Two covers close the sides of a robot's upper arm, and the joint under each must keep particles in. With the shoulder axis at (0, 0), the joint's edge has a 64 mm radius there and 56 mm about (0, 310), a straight back, and front hollows of radius 120 about (162, 105) and 60 about (102, 245). The cover's rim is 4 mm wide and stays 1 mm off the arm, held by bare metal lands of 7 mm diameter, which must touch the arm, at (0, −59), (54, 24), (36, 131), (36, 232), (51, 310), (0, 361), (−51, 310), (−52, 232), (−55, 123) and (−54, 24). The arm's screw bosses are 10 mm across, but a 94 mm bore in the arm about (0, 310) cuts 1 mm off the inner side of the three round it. The second cover is a mirror image; 800 seals are needed a year.

The gap is fixed at 1 mm, so the seal must be soft enough to give way and thick enough to press back. Closed-cell rubber of 1.5 mm is squeezed by a third, and it doesn't soak up cleaning fluid.

The seal is a flat band 5 mm wide along the edge. At nine screws the land stands close to the edge, so the band passes inside it, and at six of them a slot open to the outside keeps rubber off the metal contact. The land at (−54, 24) has its centre 9.4 mm from the edge, so there the band passes on both sides.

Inside each land 2.8 mm of rubber remains. Only 1.5 mm of it lies over the arm's boss, and at the three screws round (0, 310) the arm's bore leaves just 0.5 mm. That alone is too little to keep particles in, as a die-cut edge can stray by about as much. So these three lands have round holes in place of slots, and the 1.5 mm of rubber between land and edge stays. It is squeezed between the arm and the cover's rim and closes the way round the land, so 1.5 mm bears there too. The way under the land and out through the screw's hole still has just the 0.5 mm of rubber, but behind it the land and the screw's head are clamped metal on metal. As wide as the sheet is thick, it can still be die-cut. Moving the three screws outward instead would change the arm and both covers.

The sheet is plain on both faces, so one steel-rule die cuts the seal for both covers; for the far side it is turned over.

CAD program (CadQuery, mm):

```python
"""Arm cover gasket. It passes inside the lands, and fits round them; where a land stands clear of the rim or beside the arm's bore, it passes on both sides."""

import math
import cadquery as cq

UPPER_L = 310
Z = cq.Vector(0, 0, 1)
GASKET = 1.5  # closed-cell rubber, free
COVER_LAND = {3: 5.5, 4: 7}
ARM_OUTLINE = [(0, 0, 64), (162, 105, -120), (102, 245, -60), (0, UPPER_L, 56)]
ARM_SCREWS = [(0, -59), (54, 24), (36, 131), (36, 232), (51, UPPER_L), (0, UPPER_L + 51), (-51, UPPER_L), (-52, 232), (-55, 123), (-54, 24)]
COVER_WALL = 3.5
ARM_BORE = 94  # in the arm, about (0, UPPER_L)


def hull(circles, grow=0.0):
    """The outline of tangents round a list of circles, grown outward."""
    rounds = [(cq.Vector(u, v, 0), r + grow) for u, v, r in circles]
    normals = []
    for (a, ra), (b, rb) in zip(rounds, rounds[1:] + rounds[:1]):
        way = b - a
        angle = math.atan2(way.y, way.x) - math.acos((ra - rb) / way.Length)
        normals.append(cq.Vector(math.cos(angle), math.sin(angle), 0))
    edges = []
    for k, (centre, r) in enumerate(rounds):
        before, after = normals[k - 1], normals[k]
        following, next_r = rounds[(k + 1) % len(rounds)]
        edges.append(cq.Edge.makeTangentArc(centre + before * r, Z.cross(before), centre + after * r))
        edges.append(cq.Edge.makeLine(centre + after * r, following + after * next_r))
    return cq.Wire.assembleEdges(edges)


def outward(circles, spot):
    """The way from a point to the nearest edge of an outline."""
    point = cq.Vector(*spot, 0)
    vertex = cq.Vertex.makeVertex(*spot, 0)
    edge = min(hull(circles).Edges(), key=lambda e: e.distance(vertex))
    if edge.geomType() == "CIRCLE":
        centre = edge.arcCenter()
        near = centre + (point - centre).normalized() * edge.radius()
    else:
        start = edge.startPoint()
        along = (edge.endPoint() - start).normalized()
        near = start + along * (point - start).dot(along)
    return (near - point).normalized()


band, land = COVER_WALL + 1.5, COVER_LAND[4]
outline = hull(ARM_OUTLINE)

# the opening leaves a pad round each screw
pads = cq.Workplane("XY").pushPoints(ARM_SCREWS).circle(land / 2 + 2.8).extrude(GASKET)
opening = cq.Workplane("XY").add(hull(ARM_OUTLINE, -band)).toPending().extrude(GASKET).cut(pads)
gasket = cq.Workplane("XY").add(outline).toPending().extrude(GASKET).cut(opening)

for spot in ARM_SCREWS:
    beside_bore = math.dist(spot, (0, UPPER_L)) < (ARM_BORE + land) / 2 + 1  # less than 1 mm bears inside the land
    if beside_bore or outline.distance(cq.Vertex.makeVertex(*spot, 0)) > band + land / 2:
        relief = cq.Workplane("XY").moveTo(*spot).circle(land / 2).extrude(GASKET)
    else:
        way = outward(ARM_OUTLINE, spot)
        relief = (
            cq.Workplane("XY")
            .pushPoints([(spot[0] + way.x * 4, spot[1] + way.y * 4)])
            .slot2D(2 * 4 + land, land, math.degrees(math.atan2(way.y, way.x)))
            .extrude(GASKET)
        )
    gasket = gasket.cut(relief)

result = gasket
```
